This bell closes the encoder end of an 86 mm motor (air gap 0.1 mm); 20,000 a year. Datum: stator face on the shaft axis, encoder toward −z. Sizes in mm.

- Stator: bore 50.2 H6, 86 square, corners cut back to 29 from the centre lines. Rotor 50 across, from z 2.5 up.
- Winding: octagon 75 across flats, bore 54.6, to z −10.1.
- Bearing 40 × 12, sliding, z 0 to −12, 175 N radial, on a 100 N wave washer 39 × 33 seated at −13.5. Shaft 12 beyond.
- M4 screws at (24, 38.5), (−38.5, 24), (−24, −38.5), (38.5, −24): tie screws to z −7.8, cover screws to −10.2.
- Encoder cover: rim at −17, octagonal cavity 78 across flats.
- Encoder board: seat at −20; M3 screws at (±26, 17), 2.5 m6 dowels at (±20, 24).
- Cable box 37 × 32: seat x −42.1, centred on z −18, M3 at y ±14.5, z −9; four 1.8 leads enter it.

The air gap decides the shape. A 50.19 mm spigot enters the stator bore, and it is turned in the same chucking as the 40.02 mm bearing pocket, so one setup aligns them.

Die casting in A380 gives the rest: an octagonal room 14.5 mm deep for the winding, a hub round the pocket, and posts for the encoder board. The outside has 1.2° of draft and the room 3°. Blind cores hollow the four ribs without a screw.

One M4 thread runs through each of the other four ribs and takes the tie screw from one end and the cover screw from the other; 2.4 mm stays free between their tips. A 1 mm octagonal step with 0.25 mm of play centres the cover.

The dowel holes are reamed to 2.48 mm for a press fit. The side is drafted, so a flat is milled across it for the cable box. A 24 mm window passes the leads.

The model, in CadQuery:

```python
"""Rear bell."""

import math
import cadquery as cq

FRAME = 86
COVER_L = 22
REAR_L = 17
FRONT_L = 16
STACK_Z = COVER_L + REAR_L
FLUTE_AT, FLUTE_R, RIB_R = 29, 7.5, 4
TIE_X = 24
TIE_Y = 38.5
SHAFT_HOLE_D = 18.5
STOCK = 0.4
SIDE_DRAFT = 1.2
CORE_DRAFT = 3
ROOM, ROOM_R, CAST_R = 39, 8, 1.5  # half the width of the octagonal room, its corners, its fillets
REAR_ROOM_DEPTH = 14.5
SPIGOT_H, SPIGOT_PLAY, HUB_RELIEF, LEAD_IN, EDGE = 1.8, 0.01, 0.3, 0.5, 0.3
POCKET_DEPTH, POCKET_PLAY = 13.5, 0.02
RELIEF_D, RELIEF_DEPTH = 33, 0.7
REGISTER_H, REGISTER_PLAY = 1, 0.25
WINDOW_W = 24
WINDOW_FROM = 27.5
REAR_WINDOW_H = 5.5
RIB_CORE_AT, RIB_CORE_D, RIB_FLOOR, PIN_DRAFT = (24.3, 37.6), 5.4, 3, 2.2  # pockets in the four ribs without a screw
POST_D, POST_H, POST_R, POSTS = 7, 3, 0.6, [(-26, 17), (26, 17)]
DOWEL_D = 2.5
DOWEL_POST_D = 5.5
DOWELS = [(-20, 24), (20, 24)]
DOWEL_PRESS = 0.02  # their holes are open to the winding, and reamed undersize
DOWEL_HOLE = DOWEL_D - DOWEL_PRESS
ROTOR_D = 50
AIR_GAP = 0.1
BORE_D = ROTOR_D + 2 * AIR_GAP
POLES = 8
POLE_STEP = 360 / POLES
SHOE_R = 28.4
BEARING_D = 40
BOX_W = 37
BOX_L = 32
BOX_R = 2.2
BOX_Z, BOX_SEAT, BOX_SEAT_PLAY = 21, 42.1, 0.2
BOX_SCREW_X = 14.5
BOX_SCREW_Y = 9


def tan(degrees):
    return math.tan(math.radians(degrees))


def drafted(outline, top, depth, draft):
    """A block with drafted sides, from z = top down; outline(inset) gives its section."""
    start, end = outline(0), outline(depth * tan(draft))
    return (
        cq.Workplane(origin=(0, 0, top))
        .placeSketch(start, end.moved(cq.Location((0, 0, -depth))))
        .loft()
    )


def tie_points(hand=1, u=TIE_X, v=TIE_Y):
    """Four places, one beside each corner: the tie screws, or with hand = -1 the ribs without a screw."""
    return [(x, y * hand) for x, y in ((u, v), (-v, u), (-u, -v), (v, -u))]


def box_screws(above):
    """(y, z) of the cable box's screws that go into the rear bell (above = 1) or the cover (-1); z from the cover's outer face, STACK_Z below the stator face."""
    return [(side * BOX_SCREW_X, BOX_Z + above * BOX_SCREW_Y) for side in (-1, 1)]


def fluted(width=FRAME):
    """The motor's section: a square with a flute behind each mounting hole."""
    shrink = (FRAME - width) / 2
    flute = FRAME - 2 * (FLUTE_AT - shrink)
    inner = FLUTE_AT + 1
    return (
        cq.Sketch()
        .rect(width, width)
        .rarray(FRAME, FRAME, 2, 2)
        .rect(flute, flute, mode="s")
        .reset()
        .vertices(cq.selectors.BoxSelector((-inner, -inner, -1), (inner, inner, 1)))
        .fillet(FLUTE_R + shrink)
        .reset()
        .vertices("<X or >X or <Y or >Y")
        .fillet(RIB_R - shrink)
        .reset()
    )


def octagon(half, radius):
    corner = half / math.cos(math.radians(POLE_STEP / 2))
    return cq.Sketch().regularPolygon(corner, POLES, POLE_STEP / 2).vertices().fillet(radius).reset()


def turned(points, corners=(), radius=0):
    """A half section turned about z, from (r, z) points; the listed corners are rounded."""
    half = cq.Sketch().polygon([*points, points[0]])
    for k in corners:
        half = half.vertices(cq.selectors.NearestToPointSelector((*points[k], 0))).fillet(radius).reset()
    return cq.Workplane("XZ").placeSketch(half).revolve(360, (0, 0), (0, 1))


def cast_room(top, depth, half=ROOM, draft=CORE_DRAFT):
    room = drafted(lambda inset: octagon(half - inset, ROOM_R - inset), top, depth, draft)
    return room.faces("<Z").edges().fillet(CAST_R)


def core_pins(points, start, end, d):
    """Tapered pins of the die, d across where they enter the casting at z = start."""
    length = abs(end - start)
    pin = cq.Solid.makeCone(d / 2, d / 2 - length * tan(PIN_DRAFT), length, dir=cq.Vector(0, 0, end - start))
    return cq.Workplane(origin=(0, 0, start)).pushPoints(points).eachpoint(pin)


def cast_hub(floor, outside, pocket_floor):
    """The bearing hub as cast, and the core that hollows it; floor: z of the room's floor, outside: z of the outer face."""
    tip = BORE_D / 2 + STOCK
    root = tip + (SPIGOT_H - floor) * tan(CORE_DRAFT / 2)
    mouth = BEARING_D / 2 - STOCK * 0.75
    seat = mouth - (SPIGOT_H - pocket_floor) * tan(CORE_DRAFT * 0.8)
    hole = SHAFT_HOLE_D / 2 - STOCK
    hub = turned([(0, floor - 1), (root + 3, floor - 1), (root + 3, floor), (root, floor), (tip, SPIGOT_H), (0, SPIGOT_H)], [3], CAST_R)
    core = turned([(0, outside), (hole - 0.35, outside), (hole, pocket_floor), (seat, pocket_floor), (mouth, SPIGOT_H), (0, SPIGOT_H)], [3], 1)
    return hub, core


def bell_seats():
    """What the lathe takes off a bell in one chucking: the stator's seat with its spigot, and the bearing pocket with the shaft hole."""
    spigot, pocket, hole = (BORE_D - SPIGOT_PLAY) / 2, (BEARING_D + POCKET_PLAY) / 2, SHAFT_HOLE_D / 2
    seat = turned([(spigot, -HUB_RELIEF), (SHOE_R, -HUB_RELIEF), (SHOE_R + 2, 0), (FRAME, 0), (FRAME, SPIGOT_H), (spigot - EDGE, SPIGOT_H), (spigot, SPIGOT_H - EDGE)])
    floor = -POCKET_DEPTH - RELIEF_DEPTH
    bore = turned([(0, -2 * FRONT_L), (hole, -2 * FRONT_L), (hole, floor), (RELIEF_D / 2, floor), (RELIEF_D / 2, -POCKET_DEPTH), (pocket, -POCKET_DEPTH), (pocket, SPIGOT_H - LEAD_IN), (pocket + LEAD_IN, SPIGOT_H), (0, SPIGOT_H)])
    return seat, bore


def box_side(origin_z):
    """The plane of the cable box's seat, with its origin at the cover's outer face."""
    return cq.Workplane(cq.Plane((-BOX_SEAT, 0, -origin_z), (0, -1, 0), (-1, 0, 0)))


def box_seat(origin_z):
    """The flat that is milled across the drafted side for the cable box."""
    return (
        box_side(origin_z)
        .center(0, BOX_Z)
        .rect(BOX_W + 2 * BOX_SEAT_PLAY, BOX_L + 2 * BOX_SEAT_PLAY)
        .extrude(2)
        .edges("|X")
        .fillet(BOX_R + BOX_SEAT_PLAY)
    )


def rear_window():
    """The way out for the motor leads, through the rear wall and the side."""
    def outline(inset):
        return (
            cq.Sketch()
            .rect(FRAME - 2 * WINDOW_FROM - 2 * inset, WINDOW_W - 2 * inset)
            .vertices()
            .fillet(2 - inset)
            .reset()
        )

    window = drafted(outline, REAR_WINDOW_H - REAR_L, REAR_WINDOW_H + REGISTER_H, -CORE_DRAFT)
    return window.translate((-FRAME / 2, 0, 0))


def rear_bell_casting():
    """z = 0 is the face on the stator; the encoder lies toward -z."""
    back = -REAR_L - REGISTER_H
    casting = drafted(lambda inset: fluted(FRAME - 2 * inset), STOCK, REAR_L + STOCK, SIDE_DRAFT)
    register = drafted(lambda inset: octagon(ROOM - REGISTER_PLAY - inset, ROOM_R - inset), -REAR_L, REGISTER_H, 10)
    casting = casting.union(register)
    for points, d in ((POSTS, POST_D), (DOWELS, DOWEL_POST_D)):
        post = cq.Solid.makeCone(d / 2 + 0.2, d / 2, POST_H - REGISTER_H, dir=cq.Vector(0, 0, -1))
        casting = casting.union(cq.Workplane(origin=(0, 0, back)).pushPoints(points).eachpoint(post))
    casting = (
        casting.edges()
        .filter(lambda e: e.IsClosed() and abs(e.Center().z - back) < 1e-4)
        .fillet(POST_R)
    )
    hub, core = cast_hub(-REAR_ROOM_DEPTH, back, STOCK - POCKET_DEPTH)
    casting = (
        casting.cut(cast_room(STOCK, REAR_ROOM_DEPTH + STOCK))
        .union(hub)
        .cut(core)
        .cut(rear_window())
        .cut(core_pins(tie_points(-1, *RIB_CORE_AT), STOCK, RIB_FLOOR - REAR_L, RIB_CORE_D))
    )
    for face in (STOCK, -REAR_L):
        casting = casting.cut(core_pins(tie_points(), face, (STOCK - REAR_L) / 2, 3.2))
    return casting


bell = rear_bell_casting()
for seat in bell_seats():
    bell = bell.cut(seat)

bell = (
    bell.copyWorkplane(cq.Workplane(origin=(0, 0, SPIGOT_H)))
    .pushPoints(tie_points())
    .hole(4)  # M4, for the tie screws from the front and the cover screws from the rear
    .pushPoints(POSTS)
    .hole(3)  # M3
    .pushPoints(DOWELS)
    .hole(DOWEL_HOLE)
)

result = (
    bell.cut(box_seat(STACK_Z))
    .copyWorkplane(box_side(STACK_Z))
    .pushPoints(box_screws(1))
    .hole(3, 6)  # M3
)
```
